A wheeled robot cart tips over unless at least 55 kg is added low in its frame, and four equal weights, stacked, are to supply it. They hang under a flat plate between two rails whose inner faces are 135 mm apart and two cross beams 630 mm apart. Measured from the middle of that space, the plate has four M12 threads at ±45 mm across and ±157.5 mm along, and the stack may reach 120 mm below the plate. The cart rolls over workshop floors and gets splashed; the weights are laid in while the frame is upside down and its cross beams are still off, and one person must be able to lift each weight into place. We need 16,000 a year.

Each weight has to bring about 14 kg and still be lifted by one person. Steel does that in little height; the same bar in aluminium would weigh a third. I use S235 flat bar of 130 x 25 mm, sawn to 620 mm, so only the ends and six holes need work. Less its holes, a bar weighs 130 x 620 x 25 mm x 7.85 g/cm³ = 15.7 kg, and four make 63 kg in a stack 100 mm high.

The width leaves 2.5 mm to each rail and the length 5 mm to each beam, enough for sawing tolerance and paint. But the gaps at the rails leave no room for fingers, and a plain bar has nothing to hold it by but its ends: let down by hand, its 15.7 kg can crush the fingers under them against the bar below. So each bar has two M8 threads through it, on its middle line at ±250 mm, for T-handles with studs 20 mm long. They keep both hands above the bar, with about 8 kg on each, and are unscrewed before the next bar is laid on; the studs end 5 mm short of the underside. Hand magnets would need no threads, but can peel off a bar that tilts. The four screw holes are 13.5 mm, at ±45 and ±157.5 mm, so that long M12 screws pass through all four bars without lining them up exactly. Each screw carries only about 154 N of weight. Paint keeps off rust; the two threads are plugged while the bar is painted, then greased.

CAD program (build123d, mm):

```python
"""Ballast bar."""

from collections import namedtuple
from build123d import *

PITCH = {2: 0.4, 3: 0.5, 4: 0.7, 5: 0.8, 6: 1, 8: 1.25, 12: 1.75, 16: 1.5}
CLEAR = {2: 2.2, 3: 3.4, 4: 4.5, 5: 5.5, 6: 6.6, 8: 9, 12: 13.5}
GRID = 45
BALLAST_WIDE = 130
BALLAST_LONG = 620
BALLAST = 25
BALLAST_SCREWS = [(x * GRID, y * 3.5 * GRID) for x in (-1, 1) for y in (-1, 1)]
BALLAST_GRIPS = [(0, -250), (0, 250)]  # T-handles, screwed in to lower the bar
DOWN = (0, 0, -1)
LOW = (Align.CENTER, Align.CENTER, Align.MIN)
CUT = Mode.SUBTRACT
Holes = namedtuple("Holes", "name kind d depth places")  # kind: drill, ream, seat, sink, tap (blind), thread (through); places: (mouth, way in)


def tap_drill(h):
    """Diameter and depth of the hole under a blind thread."""
    return h.d - PITCH[h.d], h.depth + 2 * PITCH[h.d]


def drill(holes):
    for h in holes:
        with Locations(*[Plane(at, z_dir=way).location for at, way in h.places]):
            if h.kind == "sink":
                Cone(h.d / 2, 0, h.d / 2, align=LOW, mode=CUT)
            else:
                Cylinder(h.d / 2, h.depth, align=LOW, mode=CUT)
            if h.kind == "tap":
                Cylinder(tap_drill(h)[0] / 2, tap_drill(h)[1], align=LOW, mode=CUT)


def through(spots, z, way=DOWN):
    return [((x, y, z), way) for x, y in spots]


def ballast_holes():
    return [Holes("ballast screws", "drill", CLEAR[12], BALLAST, through(BALLAST_SCREWS, BALLAST)),
            Holes("T-handles", "thread", 8, BALLAST, through(BALLAST_GRIPS, BALLAST))]


with BuildPart() as piece:
    Box(BALLAST_WIDE, BALLAST_LONG, BALLAST, align=LOW)
    drill(ballast_holes())

result = piece.part
```
